In the gearbox of a robot vacuum, an upright shaft carries power from a worm wheel to a pulley gear outside the lid. Heights count from the closed floor of the lower bearing. That bearing, 2.15 mm in bore, reaches up to 2.3 mm; the upper one, of the same bore, runs from 10.0 to 13.4 mm. The worm wheel fits between them: its 1.92 mm bore runs up to 9.2 mm and there opens into a recess 3.8 mm wide. The pulley gear has a 1.92 mm bore from 13.6 mm to a closed end at 19.1 mm. Both gears must turn with the shaft and keep their heights. It turns at 300 rpm in grease, passes on about 3 N mm, and a belt pulls sideways with about 1 N at 18.2 mm. Make 200,000 a year.

Two gears must be pressed on from opposite ends and stop at the right height without a gauge. A plain pin would leave the worm wheel's place to the press, so I head a collar on it, 3.6 mm across and 0.6 mm thick, from 9.2 to 9.8 mm. The worm wheel goes on from below until the collar bottoms in its recess. The collar also leaves 0.2 mm of end play under the upper bearing. The pulley gear goes on from above until the shaft's end meets the floor of its bore.

The shaft is 2 mm in diameter and 18.9 mm long, with 0.3 mm chamfers to start the fits. The belt bends it with 1 N × 4.8 mm, or about 6 MPa, so soft C10C wire is ample. Heading forms the collar without turning away metal; knurls are then rolled where the gears grip.

CAD program (FreeCAD, mm):

```python
"""Gear shaft. The closed floor of the lower bearing, from which the brief counts heights, lies at z = 28.2."""

import FreeCAD as App
import Part
from FreeCAD import Vector

END_PLAY = 0.2
LEAD_IN = 0.3
THRUST_Z = (30.5, 38.2)
PIN_D = 2
GEAR_SHAFT_Z = (28.4, 47.3)
GEAR_COLLAR_D, GEAR_COLLAR_Z = 3.6, (37.4, THRUST_Z[1] - END_PLAY)


def spin(corners):
    """Revolves (radius, z) corners about the Z axis."""
    points = [Vector(r, 0, z) for r, z in corners]
    section = Part.Face(Part.makePolygon(points + points[:1]))
    return section.revolve(Vector(0, 0, 0), Vector(0, 0, 1), 360)


def shaft_corners(d, z0, z1):
    r = d / 2
    return [(0, z0), (r - LEAD_IN, z0), (r, z0 + LEAD_IN), (r, z1 - LEAD_IN), (r - LEAD_IN, z1), (0, z1)]


def gear_shaft_corners():
    """The worm wheel is pressed on from below, up to the collar; the pulley gear from above, to the floor of its bore."""
    plain, (low, high) = shaft_corners(PIN_D, *GEAR_SHAFT_Z), GEAR_COLLAR_Z
    return [*plain[:3], (PIN_D / 2, low), (GEAR_COLLAR_D / 2, low), (GEAR_COLLAR_D / 2, high), (PIN_D / 2, high), *plain[3:]]


result = spin(gear_shaft_corners())
Part.show(result)
```
